- Lower half of the clamp that holds the four arms of a small quadcopter. It also carries the camera guard at the nose.
- Datum: centre of the frame, x right, y toward the tail.
- Arm roots lie on its upper face. M3 screws pass up at (±25.5, ±20) and (±13, ±26.75).
- Controller screws, M3: (±15.25, ±15.25) or (±10, ±10).
- Two 2.5 mm locating pins are held fast at (±15.5, 0).
- Two guard plates stand on it over x 10.2 to 14.7 either side, y −73.5 to −67.4, each with an M3 screw from below at (±13, −69.5).
- At full thrust each arm's heel presses down with about 70 N near (±17, ±4). A hard knock raises one of them to about 790 N.
- Outdoors, damp grass. Every gram counts.
- 500 a year.

The plate must stay flat under the heels yet weigh little. I route it from 2.5 mm 7075-T6 sheet and anodise it. Sheet of 2.0 would keep only half the bending stiffness, (2.0/2.5)³ = 0.51.

The ears under the arm roots stay solid. Behind the rear roots there is nothing to carry, so the plate ends at y 30.2. Forward it runs to −74.7 to take the guard plates.

Windows lighten the middle and the nose. Under the camera, a recess in the underside leaves a 0.9 skin between full-thickness edges at least 2.4 wide. It saves about 3 g and leaves the upper face flat.

Screw holes are 3.2. The pin holes are reamed to 2.48, so the pins press in. I expect a window corner to yield first in a crash, which needs a test.

The part in CadQuery (millimetres):

```python
"""Bottom plate."""

import math
import cadquery as cq

PLATE_T = 2.5
M3_CLEAR = 3.2
CORNER_R = 1.2
STACK, SMALL_STACK = 30.5, 20  # controller stack, 30.5 and 20 square, M3
POST_X, POST_Y = 13, 26.75
EAR_SCREW = (25.5, 20)
MOUNT_Y, MOUNT_PITCH = -52.25, 34.5
NOSE_SCREW_Y = MOUNT_Y - MOUNT_PITCH / 2
PRESS = 0.02
DOWEL_D = 2.5
DOWEL_X = 15.5
EAR = [(16.6, 29.6, 2), (18.8, 27.4, 3), (22.5, 28.4, 4), (26.2, 27, 3), (32.7, 20, 2), (32.7, 16.4, 2), (22.2, 5.7, 2)]
LOW_EAR = [EAR[0], (18, 23.8, 3), (28.8, 23.8, 3), *EAR[4:6], (20, 3.5, 3)]  # set in from the arm's flank
LOW_EARS = LOW_EAR + [(x, -y, r) for x, y, r in reversed(LOW_EAR)]  # under the arm roots
CROTCH = [(5.5, 15.3, 4), (9.3, 19.1, 4)]  # between two arm roots
POST_LUG = [(9.3, 30.2, 3), (15.8, 30.2, 1)]
HUB_WINDOW = [(6, 5.7, 4), (11.8, 4.6, 3)]  # under the stack
NOSE_HALF = [(16.8, -41.5), (15.2, -44), (15.2, -48.5), (16.8, -50.5), (16.8, -57.5), (15.2, -59.5), (15.2, -62.3), (17, -64), (17, -70.5, 2),
             (14.8, -74.7), (10, -74.7), (6.5, -71.4, 2)]
BELLY_WINDOW_Y = -32
NOSE_RECESS, NOSE_SKIN = [(12.7, -35.3, 3), (12.7, -62, 3), (9.8, -67.3, 2)], 0.9  # under the camera
KNEE_SLOT = [(2.2, -51.5), (2.2, -61), (7.2, -66.6), (9.2, -64), (4.9, -59), (4.9, -51.5)]
NOSE_HEXAGON_Y, NOSE_HEXAGON = -40.4, (2.4, 2.2, 4.6)
NOSE_SLOT = (3.9, -46.8, 3.8, 2)  # x, y, length, width
NOSE_TRIANGLE = [(0, -64.2), (-4.6, -69), (4.6, -69)]
SMALL_R = 0.9


def outline(corners, radius=CORNER_R):
    """A closed wire through the corners, each rounded by its own radius or the common one."""
    points = [cq.Vector(c[0], c[1], 0) for c in corners]
    path = cq.Workplane("XY")
    for i, (corner, p) in enumerate(zip(corners, points)):
        r = corner[2] if corner[2:] else radius
        back = (points[i - 1] - p).normalized()
        ahead = (points[(i + 1) % len(points)] - p).normalized()
        half = back.getAngle(ahead) / 2
        start = p + back * (r / math.tan(half))
        end = p + ahead * (r / math.tan(half))
        middle = p + (back + ahead).normalized() * (r / math.sin(half) - r)
        path = path.lineTo(start.x, start.y) if i else path.moveTo(start.x, start.y)
        path = path.threePointArc((middle.x, middle.y), (end.x, end.y))
    return path.close()


def flipped(corners, sx=1, sy=1):
    return [(sx * x, sy * y, *r) for x, y, *r in corners]


def both_sides(half):
    return flipped(half, -1) + half[::-1]


def all_round(quarter):
    return both_sides(quarter + flipped(quarter, 1, -1)[::-1])


def four(x, y):
    return [(sx * x, sy * y) for sy in (-1, 1) for sx in (-1, 1)]


def two(x, y):
    return [(-x, y), (x, y)]


def hexagon(y, size, radius=CORNER_R):
    w, flank, tip = size
    return outline([(0, y + tip), (-w, y + flank), (-w, y - flank), (0, y - tip), (w, y - flank), (w, y + flank)], radius)


POSTS, EAR_SCREWS, STACK_SCREWS = four(POST_X, POST_Y), four(*EAR_SCREW), four(STACK / 2, STACK / 2)
SMALL_STACK_HOLES = four(SMALL_STACK / 2, SMALL_STACK / 2)
NOSE_SCREWS = two(POST_X, NOSE_SCREW_Y)
DOWELS = two(DOWEL_X, 0)
BOTTOM_HOLES = EAR_SCREWS + POSTS + STACK_SCREWS + SMALL_STACK_HOLES + NOSE_SCREWS


def bottom_outline():
    return outline(both_sides(CROTCH + POST_LUG + LOW_EARS[1:] + NOSE_HALF))


def hub_window():
    return outline(all_round(HUB_WINDOW))


def belly_window():
    return outline(both_sides(flipped(CROTCH, 1, -1) + [(CROTCH[-1][0], BELLY_WINDOW_Y, 3)]))


def nose_windows():
    x, y, length, width = NOSE_SLOT
    return [hexagon(NOSE_HEXAGON_Y, NOSE_HEXAGON, SMALL_R),
            cq.Workplane("XY").pushPoints(two(x, y)).slot2D(length, width),
            *[outline(flipped(KNEE_SLOT, sx), SMALL_R) for sx in (-1, 1)],
            outline(NOSE_TRIANGLE, SMALL_R)]


def nose_recess():
    return outline(both_sides(NOSE_RECESS))


plate = bottom_outline().extrude(PLATE_T)
plate = plate.cut(nose_recess().extrude(PLATE_T - NOSE_SKIN))
for window in [hub_window(), belly_window(), *nose_windows()]:
    plate = plate.cut(window.extrude(PLATE_T))
for d, places in ((M3_CLEAR, BOTTOM_HOLES), (DOWEL_D - PRESS, DOWELS)):
    plate = plate.cut(cq.Workplane("XY").pushPoints(places).circle(d / 2).extrude(PLATE_T))

result = plate
```
